Closes the housing at the flywheel end of a crusher's shaft, where the bearing must be free to slide 3 mm as the shaft warms. Measure from the housing's end face, outward positive. The housing is bored 320 mm and is 406 mm across outside; the bearing's outer ring ends at −40 mm. A 0.5 mm gasket lies on the face, and six M12 threads sit on a 356 mm circle, the first 30 degrees from horizontal. A lock nut of 180 mm diameter turns between −6 and 16 mm. A sealing ring turns outside it: a 186 mm body from 18 mm, and two lips of 202 to 214 and 230 to 242 mm diameter, which reach in to 15 mm from a flange at 27 mm. Rock dust and rain must stay out, and old grease and water must drain from the bottom, through a hole that an M14 x 1.5 screw plug shuts. Forty a year.

A plain round shape with no great load suits grey iron, sand-cast and turned.

The spigot is 319.9 mm in diameter, so it centres in the housing. It reaches 37.5 mm in from the flange, and with the gasket it stops 3 mm short of the bearing. That gap is the bearing's room to slide.

The 188 mm bore clears the lock nut by 4 mm and the sealing ring's body by 1 mm. Two grooves in the outer face take the ring's lips with 1 mm on each flank and 3 mm at the tips, so dust meets a folded path full of grease and nothing rubs. The wall between the grooves stands 6 mm above the flange to lengthen that path.

The flange is 17.5 mm thick, with six 13.5 mm bolt holes. An M14 x 1.5 drain sits 138 mm below the axis, close to the floor of the bearing's room.

CAD program (CadQuery, mm):

```python
"""Free end cover. Its spigot stops short of the flywheel's bearing, which slides as the shaft warms.

z = 0 is the flange's seat on the gasket, 0.5 outside the housing's end face, and z points outward; in place, +y points down.
"""

import cadquery as cq

HOUSING_X, HOUSING_R = (538, 722), 203
COVER_BOLTS = 6
COVER_CIRCLE = 178
GASKET = 0.5
FLOAT = 3  # the pulley's bearing locates the shaft; the flywheel's bearing and the housings' labyrinths have so much room each way
SHOULDER = 14  # the spigot's wall, whose end faces the bearing's outer ring across the gap
DRAIN_D = 14
DRAIN_R = 138
BEARING_OD = 320
FRAME_BEARING_X = 574
FRAME_BEARING_W = 108
OUTER_RING_X = 740
OUTER_RING_D = 186
LIP = 6
OUTER_LIP_RS, OUTER_LIP_HEIGHT, OUTER_FLANGE, OUTER_GAP = (101, 115), 12, 6, 1  # the outer ring's lips, which run in grooves of the housing's cover
WHEEL_X = 855
HUB_W = 200
COVER_BOLT_D = 12
CLEAR = {12: 13.5, 16: 17.5, 20: 22, 24: 26}
HUB_X = WHEEL_X - HUB_W / 2
COVER_ANGLES = [360 / COVER_BOLTS * (k + 0.5) for k in range(COVER_BOLTS)]


def turned(outline):
    """An outline of (radius, z), revolved about z."""
    return cq.Workplane("XZ").polyline(outline).close().revolve(360, (0, 0, 0), (0, 1, 0))


def groove(radii, zs):
    """The outline of a square groove."""
    return [(radii[0], zs[0]), (radii[1], zs[0]), (radii[1], zs[1]), (radii[0], zs[1])]


def ring(outside, inside, grooves=()):
    """Revolved between two outlines that both rise in z, less its grooves."""
    body = turned(outside + inside[::-1])
    for outline in grooves:
        body = body.cut(turned(outline))
    return body


def housing_cover_section(play):
    """Outside and inside, each from the spigot's tip up, and the labyrinth grooves of the face; z = 0 is the flange's seat."""
    seat = HOUSING_X[1] + GASKET
    tip, spigot = FRAME_BEARING_X + FRAME_BEARING_W + play - seat, BEARING_OD / 2 - 0.05
    flange, top, bore = OUTER_RING_X - seat, HUB_X - OUTER_FLANGE - FLOAT - seat, OUTER_RING_D / 2 + OUTER_GAP
    outside = [(spigot - 1, tip), (spigot, tip + 2), (spigot, 0), (HOUSING_R, 0), (HOUSING_R, flange - 2), (HOUSING_R - 2, flange), (OUTER_LIP_RS[-1], flange), (OUTER_LIP_RS[-1], top)]
    inside = [(spigot - SHOULDER, tip), (spigot - SHOULDER, -3), (spigot - SHOULDER - 3, 0), (bore, 0), (bore, top)]
    return outside, inside, [groove((r - OUTER_GAP, r + LIP + OUTER_GAP), (top - OUTER_LIP_HEIGHT, top + 1)) for r in OUTER_LIP_RS]


def drain_hole(side):
    """Mouth of the drain in that side's cover, plumb under the shaft."""
    return (0, -side * DRAIN_R)


play = FLOAT
side = -1

cover = (
    ring(*housing_cover_section(play))
    .faces(">Z")
    .workplane(origin=(0, 0, 0))
    .polarArray(COVER_CIRCLE, COVER_ANGLES[0], 360, COVER_BOLTS)
    .hole(CLEAR[COVER_BOLT_D])
    .pushPoints([drain_hole(side)])
    .hole(DRAIN_D)
)

result = cover
```
